- Closes the rear opening of a robot arm's elbow housing, over a motor and its wiring.
- Datum: centre of the housing's flat, milled rear face. The face is 216 mm high and 144 wide, with sides crowned by 5 mm and corners of 50 mm radius. Its rim is 11.5 mm wide.
- Four M4 threads in the rim, at 55.6 mm up and down and 64.6 mm to each side.
- A soft seal lies on the rim. It works at 1.3 mm thick and must not be crushed further.
- Wiring stands up to 21 mm out of the face, about 27 mm above the centre.
- Dusty, sometimes wet workshops, IP54; knocks during transport.
- Fitters remove it for service with a hex key.
- 1,000 a year.

The cover has to clear 21 mm of wiring and seal without crushing a soft gasket. At 1,000 a year a mould is justified, so it is one ABS shell with 3 mm walls, 2.4 mm round the screws' grooves.

It is 30 mm high. The inside of its crown stands 27 + 1.3 = 28.3 mm above the casting, about 7 mm clear of the wires. A 14 × 14 mm bevel and rounded edges take the corners off, where knocks land. The flanks lean in by 2° for release.

Each screw sits in a 9 mm groove that is open to the side and the top. A key reaches it straight on, and the mould needs no slides. The groove leaves a foot 3 mm thick with a 6.42 mm hole, into which a 6.5 mm brass sleeve is pressed. The sleeve stands on the casting and carries the screw's force, which fixes the seal at 1.3 mm and spares the plastic.

The part in CadQuery (millimetres):

```python
"""Elbow back cover.

The origin is the centre of its underside, 1.3 mm off the housing's rear face. X points up that face, Z out of it.
"""

import math
import cadquery as cq

COVER_WALL, COVER_FOOT, GROOVE = 3, 3, 9
LIMITER, LIMITER_PRESS = (4.8, 6.5), 0.08  # brass sleeves in the covers take the screws' force and set the seal's thickness
ELBOW_BACK_HALF = (108, 72)  # half height, half width
HIGH = 30
BEVEL = (14, 14)  # height and inset of the bevel round the crown
SCREWS = [(55.6, 64.6, 87), (-55.6, 64.6, 93), (-55.6, -64.6, -93), (55.6, -64.6, -87)]  # x, y and the way in which each screw's groove opens


def teardrop(r1, tip, r2):
    """A band round a circle at the origin and a circle at tip, along X."""
    spread = math.acos((r1 - r2) / tip)
    x, y = math.cos(spread), math.sin(spread)
    return (
        cq.Workplane()
        .moveTo(r1 * x, r1 * y)
        .threePointArc((-r1, 0), (r1 * x, -r1 * y))
        .lineTo(tip + r2 * x, -r2 * y)
        .threePointArc((tip + r2, 0), (tip + r2 * x, r2 * y))
        .close()
        .val()
    )


def cushion(half_x, half_y, crown, r):
    """An oblong whose sides are crowned."""
    x, y = half_x - crown, half_y - crown
    sharp = (
        cq.Workplane()
        .moveTo(x, y)
        .threePointArc((0, half_y), (-x, y))
        .threePointArc((-half_x, 0), (-x, -y))
        .threePointArc((0, -half_y), (x, -y))
        .threePointArc((half_x, 0), (x, y))
        .close()
        .val()
    )
    return sharp.fillet2D(r, sharp.Vertices())


def stacked(outline, levels):
    """A drafted solid through outline(inset) at each (height, inset)."""
    return cq.Solid.makeLoft([outline(inset).moved(cq.Location((0, 0, z))) for z, inset in levels], True)


def back_outline(inset):
    high, wide = ELBOW_BACK_HALF
    return cushion(high - inset, wide - inset, 5, 50 - inset)


def cover_body(wall=0.0):
    """A cover's outside, or with wall the room in it. Each screw lies in a groove in the flank."""
    high, (drop, inset) = HIGH - wall, BEVEL
    knee = HIGH - drop - 0.4 * wall
    body = (
        cq.Workplane(obj=stacked(back_outline, [(0, wall), (knee, wall + 0.035 * knee), (high, 0.4 * wall + 0.035 * knee + inset)]))
        .edges()
        .filter(lambda e: e.BoundingBox().zlen < 0.1 and e.Center().z > 1)
        .fillet(7 - wall)
    )
    r = GROOVE / 2 + 0.8 * wall
    groove = stacked(lambda i: teardrop(r - i, 20, r + 1 - i), [(-1 if wall else COVER_FOOT, 0), (HIGH + 1, -0.02 * HIGH)])
    for x, y, way in SCREWS:
        body = body.cut(cq.Workplane(obj=groove.moved(cq.Location((x, y, 0), (0, 0, 1), way))))
    return body


# The holes in the cover's feet, into which the limiters are pressed.
cover_pins = (
    cq.Workplane()
    .pushPoints([(x, y) for x, y, _ in SCREWS])
    .circle((LIMITER[1] - LIMITER_PRESS) / 2)
    .extrude(COVER_FOOT)
)

outside, room = cover_body(), cover_body(COVER_WALL)

result = outside.cut(room).cut(cover_pins)
```
